Design the gearbox frame of a walking toy that pupils assemble by hand, 5,000 a year. From the middle of a 3 mm steel cross axle, which turns at 90 rpm, it must hold a motor can of 23.8 × 29 mm lying fore and aft, its axis 13.15 mm up, its face 13 mm aft and a 2.6 mm notch low in its rear rim 27.5 mm behind that face, with a 2.5 mm cable tie round both; a 22 mm gear, 9 mm long with its hub and spacers, stays central within 1 mm, and four M4 screws with 7 mm heads drop in at 11.3 mm to each side, 8 mm ahead and 5.3 mm aft. Leg pins sweep beyond 21.5 mm to each side, a battery lies 4.3 mm down from 22.5 mm aft, walking pushes the axle up and aft, and a stall puts 20 N up and forward on one bearing.

Gear mesh, bearings and motor seat must agree, so I put them in one ABS moulding with 1.5 mm walls and 1 degree of draft. It is open at the front and top for assembly.

Each side wall has a 3.2 mm seat. The wall's tall rear part roofs it to 20 degrees past the top, against both the walking and the stall load. The axle enters from the front through a throat of 2.26 mm. A plain wall would be too stiff for a thumb, so a 1 mm slit with a 6 × 3 mm relief at its foot lets the front lip yield.

Two inner ribs keep gear and spacers central. The rear screw holes leave the heads 0.3 mm clear of the axle.

The motor drops into a trough whose lugs reach over the can and leave an opening 22.7 mm wide. A 2.3 mm pip stands in the can's notch and stops it from turning or sliding aft. Slides in the mould form the hollows under the lugs and the seats.

The model, in CadQuery:

```python
"""Bracket."""

from math import cos, radians, sin, sqrt, tan
import cadquery as cq

PLATE_HOLE = 4.5  # clears an M4 screw
SCREW_X = 11.3
SCREW_ROWS = (-8, 5.3)  # fore and aft of the axle; the heads pass it on their way in
MODULE = 0.5
TEETH = 42
WORM_D = 6
MESH_PLAY = 0.15  # the body's weight lifts the axle by 0.1, against the roofs of its seats
CENTRES = (MODULE * TEETH + WORM_D - 2 * MODULE) / 2 + MESH_PLAY
AXLE_D = 3
RUNNING = 0.2
DRAFT = 1
SLOPE = tan(radians(DRAFT))
WALL = 1.5
BRACKET_W = 34
BRACKET_CORNER = 2
FLOOR_Z = -12  # top of the floor
FRONT_Y, BACK_Y = -13, 11.3  # the floor's front edge, the foot of the back wall
FRONT_Z = -5.5
TOP_Z = 18.8
LIP_Y, LIP_Z, LIP_W = -3.9, 4.4, 0.9
EDGE_Y = 1.6  # the front edge of the tall wall
SEAT_D = AXLE_D + RUNNING
ROOF_ANGLE, JAW_ANGLE = 110, 200  # where the seat's round ends, from aft over the top
ROOF_T, ROOF_Z = 1, 7  # the roof's tip, and where its back runs into the tall wall
JAW_Y, JAW_Z = -3.6, 0.4  # where the lip's slope turns in to the seat
SLIT_W, SLIT_Z = 1, FLOOR_Z + 0.1  # under each seat: the lip gives way to let the axle in, until screws and plate lock it
RELIEF_L, RELIEF_H, RELIEF_Y = 6, 3, 0.5  # at the slit's foot: it spreads the bend along the floor
LEDGE_Z = 7
RIB_X, RIB_T, RIB_Y = 5.5, 1.2, -12.2
MOTOR_Y = 13  # the motor's face
TROUGH_L = 35
RIM_DROP = 1.5  # the trough's rim, under the motor's axis
END_DROP = 4.5  # its end wall
LUGS = ((0, 8.5), (23, 26.5))  # from the motor's face
LUG_GRIP = 3.6  # how far the lugs follow the can above its axis
LUG_LEAD_IN = 20  # degrees
LUG_FREE = 4.5  # the front lugs grip from here on, where the back wall no longer stiffens them
PIP_W, PIP_L, PIP_H, PIP_PLAY = 2.3, 2.7, 2.2, 0.3
MOTOR_D = 23.8
NOTCH_Z = -27.5


def polar(radius, angle):
    return radius * cos(radians(angle)), radius * sin(radians(angle))


def tray_section(inset, top):
    """Floor and splayed side walls seen from the front, inset from the outer skin."""
    bottom = FLOOR_Z - WALL + inset
    half = BRACKET_W / 2 - inset + inset * SLOPE
    flare = (top - bottom) * SLOPE
    return (
        cq.Sketch()
        .polygon([(-half, bottom), (half, bottom), (half + flare, top), (-half - flare, top), (-half, bottom)])
        .vertices("<Y")
        .fillet(BRACKET_CORNER - inset)
    )


def trough_section(top):
    """The outside of the motor's trough seen from the front."""
    radius = MOTOR_D / 2 + WALL
    x, z = polar(radius, -DRAFT)
    flare = (top - CENTRES - z) * SLOPE
    return (
        cq.Workplane("XZ")
        .moveTo(-x, CENTRES + z)
        .threePointArc((0, CENTRES - radius), (x, CENTRES + z))
        .lineTo(x + flare, top)
        .lineTo(-x - flare, top)
        .close()
    )


def back_face(z, inset=0):
    """y of the back wall's outside at height z."""
    return BACK_Y + WALL - inset + (z - FLOOR_Z) * SLOPE


def tray_body(inset, top):
    """The tray as a solid with its back corners rounded, inset from the outer skin."""
    low, high = 2 * FLOOR_Z, 2 * TOP_Z
    before_back = (
        cq.Workplane("YZ")
        .polyline([(-2 * BRACKET_W, low), (back_face(low, inset), low), (back_face(high, inset), high), (-2 * BRACKET_W, high)])
        .close()
        .extrude(BRACKET_W, both=True)
    )
    return (
        cq.Workplane("XZ")
        .placeSketch(tray_section(inset, top))
        .extrude(BRACKET_W, both=True)
        .intersect(before_back)
        .faces(">Y")
        .edges("not >Z")
        .fillet(BRACKET_CORNER - inset)
    )


def trough_end(z):
    """y of the trough's rear face at height z."""
    return MOTOR_Y + TROUGH_L + (z - CENTRES) * SLOPE


def bracket_tray():
    bottom, seat = FLOOR_Z - WALL, SEAT_D / 2
    roof, jaw = polar(seat, ROOF_ANGLE), polar(seat, JAW_ANGLE)
    outside, hollow = tray_body(0, TOP_Z + 1), tray_body(WALL, TOP_Z + 1)
    wall = (  # side wall with the axle's snap slot
        cq.Workplane("YZ")
        .polyline([
            roof, (roof[0], seat + ROOF_T), (EDGE_Y, ROOF_Z), (EDGE_Y + (TOP_Z - ROOF_Z) * SLOPE, TOP_Z), (2 * BACK_Y, TOP_Z), (2 * BACK_Y, bottom),
            (FRONT_Y, bottom), (FRONT_Y + (FRONT_Z - bottom) * SLOPE, FRONT_Z), (LIP_Y - LIP_W, LIP_Z), (LIP_Y, LIP_Z), (JAW_Y, JAW_Z), jaw,
        ])
        .threePointArc((0, -seat), roof)
        .close()
        .extrude(BRACKET_W, both=True)
        .edges(cq.selectors.NearestToPointSelector((0, JAW_Y, JAW_Z)))
        .fillet(seat)
    )
    relief_z = SLIT_Z + RELIEF_H / 2
    slit = cq.Workplane("YZ").moveTo(-SLIT_W / 2, relief_z / 2).rect(SLIT_W, -relief_z).extrude(BRACKET_W, both=True)
    relief = cq.Workplane("YZ").moveTo(RELIEF_Y, relief_z).slot2D(RELIEF_L, RELIEF_H).extrude(BRACKET_W, both=True)
    tray = wall.cut(slit).cut(relief).intersect(outside).cut(hollow)  # open to the front and the top

    # the two ribs, between which the wheel's hub and spacer run
    back = back_face(LEDGE_Z, WALL)
    rib_top = RIB_T / 2 - (LEDGE_Z - FLOOR_Z) * tan(radians(DRAFT / 2))
    rib_side = (
        cq.Workplane("YZ")
        .polyline([(RIB_Y, FLOOR_Z), (back, FLOOR_Z), (back, LEDGE_Z)])
        .close()
        .extrude(BRACKET_W / 2, both=True)
    )
    for x in (-RIB_X, RIB_X):
        rib = (
            cq.Workplane("XZ", origin=(x, back, 0))
            .polyline([(-RIB_T / 2, FLOOR_Z), (RIB_T / 2, FLOOR_Z), (rib_top, LEDGE_Z), (-rib_top, LEDGE_Z)])
            .close()
            .extrude(back - RIB_Y + 1)
            .intersect(rib_side)
        )
        tray = tray.union(rib)

    holes = (
        cq.Workplane("XY", origin=(0, 0, bottom))
        .pushPoints([(side * SCREW_X, row) for row in SCREW_ROWS for side in (-1, 1)])
        .circle(PLATE_HOLE / 2)
        .extrude(WALL)
    )
    return tray.cut(holes)


def bracket_trough():
    rim, rise = CENTRES - RIM_DROP, (TOP_Z - CENTRES + RIM_DROP) * SLOPE
    (_, front_to), (rear_from, rear_to) = [(MOTOR_Y + a, MOTOR_Y + b) for a, b in LUGS]
    return (
        cq.Workplane("YZ")  # the rim with its two pairs of lugs
        .polyline([
            (back_face(-1, WALL / 2), -1), (trough_end(-1), -1), (trough_end(rim), rim), (rear_to, rim), (rear_to - rise, TOP_Z),
            (rear_from + rise, TOP_Z), (rear_from, rim), (front_to, rim), (front_to - rise, TOP_Z), (back_face(TOP_Z, WALL / 2), TOP_Z),
        ])
        .close()
        .extrude(BRACKET_W / 2, both=True)
        .intersect(trough_section(TOP_Z + 1).extrude(-2 * TROUGH_L))
    )


def bracket_motor_room():
    radius = MOTOR_D / 2
    grip, end_top = sqrt(radius**2 - LUG_GRIP**2), CENTRES - END_DROP
    mouth = grip + (radius - LUG_GRIP) * tan(radians(LUG_LEAD_IN))
    can = (
        cq.Workplane("XZ", origin=(0, 0, CENTRES))
        .moveTo(-grip, LUG_GRIP)
        .threePointArc((0, -radius), (grip, LUG_GRIP))
        .lineTo(mouth, radius)  # lead-in over the lugs
        .lineTo(-mouth, radius)
        .close()
        .extrude(-2 * TROUGH_L)
    )
    front = (  # open upward as far as the front lugs
        cq.Workplane("XZ", origin=(0, 0, CENTRES))
        .polyline([(-radius, 0), (radius, 0), (radius * (1 + SLOPE), radius), (-radius * (1 + SLOPE), radius)])
        .close()
        .extrude(-MOTOR_Y - LUG_FREE)
    )
    side = (  # window over the ledge, seat of the motor's face, end wall
        cq.Workplane("YZ")
        .polyline([
            (BACK_Y - 1, LEDGE_Z), (MOTOR_Y - LEDGE_Z * SLOPE, LEDGE_Z), (MOTOR_Y, 0), (trough_end(0) - WALL, 0),
            (trough_end(end_top) - WALL, end_top), (2 * TROUGH_L, end_top), (2 * TROUGH_L, TOP_Z + 1), (BACK_Y - 1, TOP_Z + 1),
        ])
        .close()
        .extrude(BRACKET_W, both=True)
    )
    return can.union(front).intersect(side)


tray, trough, room = bracket_tray(), bracket_trough(), bracket_motor_room()
pip = (  # the pip takes the worm's thrust and the motor's torque
    cq.Workplane("XY", origin=(0, MOTOR_Y - NOTCH_Z + PIP_PLAY + PIP_L / 2, CENTRES - MOTOR_D / 2 + PIP_H))
    .rect(PIP_W, PIP_L)
    .extrude(-PIP_H - WALL / 2)
    .edges("|Z")
    .fillet(PIP_W / 4)
)

result = tray.union(trough).cut(room).union(pip)
```
